- Holds the foot of a plastic wheel-arch liner to the chassis of a small vehicle. One at each wheel, 480 a year.
- Measured from midway between the axles (x, toward the wheel) and from the road (z); sideways from the liner's middle.
- Chassis: a level steel tube runs across the vehicle, from x 380 to 420, with its top at z 222.
- Liner: the leg's outer face is upright, at x 495. It has two slots for M6 screws, 55 mm to either side of the middle, at z 262. The screws go in from the wheel's side, and nobody can hold a nut behind.
- Load: 100 N downward at the leg, from packed snow or a pressure washer.
- Constant spray, grit and salt. The chassis is primed and coated after welding.

The leg stands 75 mm beyond the tube, so the bracket is a shelf with an upturned edge: one strip of 2 mm sheet, laser-cut and folded once. Mild steel S235 lets it be welded straight to the tube, and it is then primed and coated with the chassis.

It is 144 mm wide, to take both screws with 17 mm beyond each. The level part overlaps the tube's top by 32 mm for the weld. Where it leaves the tube, 100 N × 75 mm / 96 mm³ makes 78 MPa, a third of yield.

The upright edge rises to z 278, 16 mm above the screws. Its two 9 mm holes take M6 rivet nuts, since there is no reaching behind. The shape is symmetrical about its middle, so the same piece fits all four wheels.

CAD program (build123d, mm):

```python
"""Liner bracket. Lies on the cradle tube, and holds the foot of the liner's long leg."""

from build123d import *

X, Y, Z = Vector(1, 0, 0), Vector(0, 1, 0), Vector(0, 0, 1)
BOTH = (1, -1)
CUT = Mode.SUBTRACT
ARCH_X = 815


def at(point, z=Z, x=None):
    """The place at point whose z and x axes lie along the given ways."""
    z = Vector(z).normalized()
    x = Vector(x) if x is not None else X if abs(z.X) < 0.9 else Y
    return Location(Plane(Vector(point), (x - z * x.dot(z)).normalized(), z))


def flank(y):
    """Sketch plane at y, drawn in x and z. Its normal is -y."""
    return Plane.XZ.offset(-y)


def outline(*corners):
    """A face through corners (u, v), or (u, v, radius) where they are rounded."""
    with BuildSketch() as sketch:
        Polygon(*[c[:2] for c in corners], align=None)
        for corner in (c for c in corners if len(c) > 2 and c[2]):
            fillet(sketch.vertices().sort_by_distance((*corner[:2], 0))[0], corner[2])
    face = sketch.sketch.face()
    return face if face.normal_at().Z > 0 else -face


def prism(face, plane, depth, mode=Mode.ADD):
    return extrude(plane * face, abs(depth), dir=plane.z_dir * (1 if depth > 0 else -1), mode=mode)


def drill(d, starts, way, depth):
    """Holes of one size, each from its start along way."""
    add([Solid.make_cylinder(d / 2, depth, Plane(at(start, way))) for start in starts], mode=CUT)


def inset_corners(corners, amount, closed=True):
    """The corners of an outline, moved to its left by amount."""
    points, moved = [Vector(*c[:2]) for c in corners], []
    for k, p in enumerate(points):
        sides = [(points[k - 1], p)] * (closed or k > 0) + [(p, points[(k + 1) % len(points)])] * (closed or k < len(points) - 1)
        a, b = (Z.cross((q - o).normalized()) for o, q in (sides[0], sides[-1]))
        p = p + (a + b) * (amount / (1 + a.dot(b)))
        moved.append((p.X, p.Y, *corners[k][2:]))
    return moved


def folded(corners, thickness, radius):
    """The section of a folded sheet, whose metal lies to the left of the corners."""
    points, other = [Vector(*c) for c in corners], inset_corners(corners, thickness, False)
    left = [None, *((b - a).cross(c - b).Z > 0 for a, b, c in zip(points, points[1:], points[2:])), None]
    rounded = lambda side, outer: [(*c, 0 if turn is None else radius + thickness * (turn == outer)) for c, turn in zip(side, left)]
    return outline(*rounded(corners, True), *rounded(other, False)[::-1])


RIVET_NUT_HOLE = 9
CRADLE_X = 400
CRADLE_Z = 202
CRADLE_TOP = CRADLE_Z + 20
SHEET = 2
LINER_SCREW_Y = 355
LINER_HALF, LINER_FOOT_Z, LINER_FOOT_Y = 320, (262, 330), [LINER_SCREW_Y + s * 55 for s in BOTH]  # half the liner's length; height of the screws in its long leg, which is held here, and in its short one; their places across the vehicle

face, z = ARCH_X - LINER_HALF, LINER_FOOT_Z[0]
with BuildPart() as part:
    prism(folded([(CRADLE_X - 12, CRADLE_TOP), (face, CRADLE_TOP), (face, z + 16)], SHEET, 2), flank(72), 144)
    drill(RIVET_NUT_HOLE, [(face, y - LINER_SCREW_Y, z) for y in LINER_FOOT_Y], -X, SHEET)

result = part.part
```
